This plate carries the left running gear of a pool robot. Datum: drive wheel axis, y rearward, z up, and the body's boss ends as x = 0, outward positive.

- Drive wheel: its bush has a bore of 20.15 and two lugs, 4 x 3 and 2.5 long, 13.5 from the axis; its retaining disc sits at x 35.5, held by a 4.2 x 16 thread-forming screw on the axis. Load 220 N across the axis at x 23.
- Bushes, 21.1 outside and 11 long, with a flange 26 x 1.6: front roller (-36, -27) and rear roller (362, -27), their flanges inboard of x -8; drive pinion (45, 0), its flange outboard.
- Motor nose: 22 diameter, ending at x -25.7, on the pinion's axis; pinion and nose must line up.
- Body: side wall with its outer face from x -3 at the top to -6.5 at the bottom; in it a hole of 28.6 round the pinion's axis; slot 16.3 high, 235 along the line to the rear wheel (362, -27); bosses for 3.5 screws at (24, 32), (28, -30), (120, -32), (120, 26), (296, -32), (296, 0).
- Side cover: four clips, 16 wide, in pairs at 118 and 277 along the line to the rear wheel, their outer faces 11 from it; two pegs at 96 along it, 34 to either side; seated at x 29.
- Track: starts at x 4, outer radius 72 in front, 45 behind; the tips of its inner teeth lie 11.4 further in.

Chlorinated water; 20,000 a year.

So many axes have to keep their distances that one moulding should hold them all. I choose glass-filled PP: stiff, and indifferent to chlorine.

The plate is 3 thick, and 5 round the wheel's stub, with radii of 69 and 42 at its ends, inside the track's outline. The wheel turns on a hollow stub, 20 outside and 14.7 inside at its root. The load acts 20 from the plate: 220 x 20 / 554 mm³ = 8 MPa. That is the stub alone. The flat plate round its foot carries the same moment. If it were 3 thick there, it would bend at about 0.95 x 220 x 21.5 / (10 x 3²) = 50 MPa, where glass-filled PP should stay under some 25 if the load keeps returning. So it is 5 thick out to 63 from the axis: 0.95 x 220 x 22.5 / (10 x 5²) = 19 MPa. The extra 2 is on the inboard face, at least 1 clear of the body's wall, and is left off where the body's bosses bear. Where the plate is 3 thick, 35 or more from the axis, it bends at 0.95 x 220 x 21.5 / (35 x 3²) = 14 MPa at most. The slots for the bush's lugs still weaken it, but they are 3 deep, so that the extra 2 closes them. The 19 MPa allows for no notch, and the stress peaks at the stub's foot, so the foot has a radius of 1. I ask the bush's designer for a chamfer of 1.2 on its bore, to clear that radius.

A long sleeve with a 22.2 bore slips over the motor's nose and centres the plate there. The spigot in the body's slot only stops it turning, and the screw holes have 0.6 extra play, so the screws don't pull the pinion out of line.

Two long ribs, 18 high, stiffen the plate and run just inside the track's teeth, where they guide it. Four cross ribs tie them. Two hollow towers with slots take the cover's clips, and two posts its pegs.

The part in build123d (millimetres):

```python
"""Left side plate.

Its origin is the brief's, but X runs along the line to the rear wheel, 4.3 degrees below the brief's y, and Z points outward, as the brief's x.
The constants count x from the robot's middle (the boss ends lie at 141) and z from the ground (the drive wheel's axis lies at 72).
"""

import math
from functools import cache
from build123d import *

DRAFT = 1
FINE_DRAFT = 0.6
WALL, SKIN, THIN = 3, 2.6, 2.2  # the plate, twice the radius of its inboard roots, the towers' walls
SKIN_R = SKIN / 2
ROOT_R = 0.8
PILOT = 2.8
CLEAR = 3.9
SIDES = (1, -1)  # above and below the line of the wheels
WHEEL_Z, ROLLER_Z, WHEELBASE = 72, 45, 362
CENTRES = math.hypot(WHEELBASE, WHEEL_Z - ROLLER_Z)
TRACK_TILT = -math.degrees(math.atan2(WHEEL_Z - ROLLER_Z, WHEELBASE))
CARCASS = 4
CLEAT_H = 3.5
TRACK_TOOTH_H = 3.9
WHEEL_R, REAR_R = WHEEL_Z - CLEAT_H - CARCASS, ROLLER_Z - CLEAT_H - CARCASS
MODULE = 1.5
RING_TEETH = 74
PINION_TEETH = 14
MESH = MODULE * (RING_TEETH - PINION_TEETH) / 2
ROLLER_Y = -math.sqrt(MESH**2 - (WHEEL_Z - ROLLER_Z) ** 2)
PLATE_X = 141
PLATE_R = 69
PLATE_REAR_R = 42
FRONT_D, FRONT_MORE, FRONT_RAMP = 134, 2, 60  # round the stub, the plate is thicker by so much on its inboard face
BOSS_ROOM = 10  # left free of that round the body's bosses
STUB_ROOT_R = 1  # the bush's bore needs a chamfer of 1.2 to clear it
STUB_D = 20
STUB_END = 176.5
PLATE_SCREWS = [(24, 104), (28, 42), (120, 40), (120, 98), (296, 40), (296, 72)]  # y, z
TOWERS, TOWER, TOWER_X, SPIGOT_AT, SPIGOT_D = (118, 277), (24, 32), 170, 235, 16  # along the line of the wheels
COVER_CLIP_Y = 11
COVER_CLIP_W = 16
PLATE_FLOAT = 0.6  # of a side plate on the chassis, so that the motor's nose centres it
COVER_PEGS = [(96, 34), (96, -34)]
ROLLER_BUSH_D = 21
BUSH_SEAT_X = 133
BUSH_FLANGE_D, BUSH_FLANGE, BUSH_L, PINION_SEAT_D = 26, 1.6, PLATE_X + WALL - BUSH_SEAT_X, 27.4
GEARMOTOR_X = 93.3
NOSE_D = 22
THREAD_SPAN = (12.5, 18.5)
FOOT = (Align.CENTER, Align.CENTER, Align.MIN)
CUT = Mode.SUBTRACT


def lean(height, draft=DRAFT):
    return height * math.tan(math.radians(draft))


def polar(radius, angle):
    return radius * math.cos(math.radians(angle)), radius * math.sin(math.radians(angle))


def up(z, spots=((0, 0),)):
    return [Pos(x, y, z) for x, y in spots]


def down(z, spots=((0, 0),)):
    return [Pos(x, y, z) * Rot(180, 0, 0) for x, y in spots]


def outward(side, x, y, z, turn=0):
    """A place whose Z points out of that side, and whose X points rearward, turned up by turn."""
    return Location(Plane((side * x, y, z), x_dir=(0, 1, 0), z_dir=(side, 0, 0))) * Rot(0, 0, side * turn)


def posts(places, d, height, draft=DRAFT, mode=Mode.ADD):
    """Round posts or pockets, d across at each place and narrowing along its Z."""
    with Locations(*places):
        if draft:
            Cone(d / 2, d / 2 - lean(height, draft), height, align=FOOT, mode=mode)
        else:
            Cylinder(d / 2, height, align=FOOT, mode=mode)


def holes(places, d, depth):
    posts(places, d, depth, 0, CUT)


def pilots(places, depth, d=PILOT):
    """Cored holes for thread-forming screws."""
    posts(places, d + 0.1, depth, FINE_DRAFT, CUT)


def pads(places, width, length, height, r=0, draft=DRAFT, mode=Mode.ADD):
    """Rectangular pads, ribs or pockets with corners of radius r, narrowing along each place's Z."""
    ends = []
    for z, less in ((0, 0), (height, lean(height, draft))):
        with BuildSketch(Plane.XY.offset(z)) as end:
            RectangleRounded(width - 2 * less, length - 2 * less, max(r - less, 0.3)) if r else Rectangle(width - 2 * less, length - 2 * less)
        ends.append(end.sketch)
    pad = loft(ends, ruled=True, mode=Mode.PRIVATE)
    with Locations(*places):
        add(pad, mode=mode)


def round_corners(part, radius, where):
    """Rounds those sharp inside corners of the part whose middle meets the condition."""
    normals, corners = {}, []
    for face in part.faces():
        for edge in face.edges().filter_by(lambda edge: edge.length > 0.01 and where(edge @ 0.5)):
            normal = face.normal_at(edge @ 0.5)
            other = normals.setdefault(edge, normal)
            if normal.get_angle(other) > 42 and normal.cross(other).dot(edge % 0.5) < 0:
                corners.append(edge)
    fillet(corners, radius)


def round_roots(part, z, radius):
    """Rounds the roots of all that stands on the level face at height z, or hangs from it."""
    round_corners(part, radius, lambda at: abs(at.Z - z) < 0.01)


def tapered_outline(front_r, rear_r, z=0, centres=CENTRES):
    """The outline round both wheels, with X along the line of their centres."""
    angle = math.degrees(math.acos((front_r - rear_r) / centres))
    (x0, y0), (x1, y1) = polar(front_r, angle), polar(rear_r, angle)
    with BuildSketch(Plane.XY.offset(z)) as shape:
        with BuildLine():
            ThreePointArc((x0, y0), (-front_r, 0), (x0, -y0))
            Line((x0, -y0), (centres + x1, -y1))
            ThreePointArc((centres + x1, -y1), (centres + rear_r, 0), (centres + x1, y1))
            Line((centres + x1, y1), (x0, y0))
        make_face()
    return shape.sketch


def on_track_line(side, x):
    return outward(side, x, 0, WHEEL_Z, TRACK_TILT)


def plate_spot(y, z):
    """A place of the robot's left side in the side plate's coordinates."""
    at = (on_track_line(1, PLATE_X).inverse() * Pos(PLATE_X, y, z)).position
    return at.X, at.Y


def roller_seats():
    return [plate_spot(ROLLER_Y, ROLLER_Z), (CENTRES, 0)]


@cache
def make_left_side_plate():
    towers, tower_h, seat_h = [(x, 0) for x in TOWERS], TOWER_X - PLATE_X, PLATE_X - BUSH_SEAT_X
    stub_h, pinion, reach = STUB_END - PLATE_X, [plate_spot(MESH, WHEEL_Z)], PLATE_X - GEARMOTOR_X - THREAD_SPAN[1] - 0.4
    with BuildPart() as plate:
        loft([tapered_outline(PLATE_R - less, PLATE_REAR_R - less, z) for z, less in ((0, 1.2), (1.2, 0), (WALL, 0.03))], ruled=True)
        # ribs that stiffen it and guide the track
        slope = math.degrees(math.asin((WHEEL_R - REAR_R) / CENTRES))
        for s in SIDES:
            pads([Rot(0, 0, -s * slope) * Pos(192, s * (WHEEL_R - TRACK_TOOTH_H - 2.5), WALL)], 276, 2.2, 18)
        for x in (72, 150, 235, 318):
            pads(up(WALL, [(x, 0)]), 2, 2 * (WHEEL_R - TRACK_TOOTH_H - 2.5 - lean(x, slope)), 12)
        # hollow towers with slots for the cover's clips, and sockets for its pegs
        pads(up(WALL, towers), *TOWER, tower_h - WALL, 3)
        pads(up(0, towers), TOWER[0] - 2 * THIN, TOWER[1] - 2 * THIN, tower_h - WALL, 0.8, mode=CUT)
        pads(down(tower_h, [(x, s * (COVER_CLIP_Y - 2)) for x in TOWERS for s in SIDES]), COVER_CLIP_W + 1, 4, WALL, 0, 0, CUT)
        posts(up(WALL, COVER_PEGS), 9.4, tower_h - WALL)
        round_roots(plate.part, WALL, ROOT_R)
        posts(down(tower_h, COVER_PEGS), 4.7, tower_h - WALL, FINE_DRAFT, CUT)
        # thicker front, against the stub's bending; it ramps off at its rim and round the two bosses of the body
        posts(down(0), FRONT_D, FRONT_MORE, FRONT_RAMP)
        posts(down(0, [plate_spot(y, z) for y, z in PLATE_SCREWS[:2]]), BOSS_ROOM, FRONT_MORE, -FRONT_RAMP, CUT)
        # stub axle
        posts(up(WALL), STUB_D, stub_h - WALL, FINE_DRAFT)
        round_corners(plate.part, STUB_ROOT_R, lambda at: abs(at.Z - WALL) < 0.01 and math.hypot(at.X, at.Y) < STUB_D)
        posts(up(-FRONT_MORE), STUB_D - 5.2, stub_h - WALL + FRONT_MORE, FINE_DRAFT, CUT)
        posts(down(stub_h - WALL), 8.6, 11)
        pilots(down(stub_h), 15, 3.3)
        # seats of the bushes for rollers and drive pinion, and holes
        posts(down(0, roller_seats()), ROLLER_BUSH_D + 5.4, seat_h)
        posts(up(-seat_h, roller_seats()), ROLLER_BUSH_D, seat_h + WALL, FINE_DRAFT, CUT)
        posts(down(0, pinion), PINION_SEAT_D, reach, FINE_DRAFT)  # it centres the plate on the motor's nose
        posts(up(-reach, pinion), NOSE_D + 0.2, reach + WALL - BUSH_FLANGE - BUSH_L, FINE_DRAFT, CUT)
        posts(down(0, [(SPIGOT_AT, 0)]), SPIGOT_D, seat_h)  # and this clocks it in the chassis
        for z in (0, -FRONT_MORE):
            round_roots(plate.part, z, SKIN_R)
        posts(up(-seat_h, [(SPIGOT_AT, 0)]), SPIGOT_D - 4.6, seat_h, mode=CUT)
        holes(down(WALL, pinion), BUSH_FLANGE_D + 0.3, BUSH_FLANGE)
        posts(down(WALL - BUSH_FLANGE, pinion), ROLLER_BUSH_D, BUSH_L, FINE_DRAFT, CUT)
        holes(up(0, [plate_spot(y, z) for y, z in PLATE_SCREWS]), CLEAR + PLATE_FLOAT, WALL)
        pads(up(0, [(0, s * 13.5) for s in SIDES]), 4.2, 3.2, WALL, 0, 0, CUT)  # blind slots for the bush's lugs, cut last to keep their floors square
    return plate.part


result = make_left_side_plate()
```
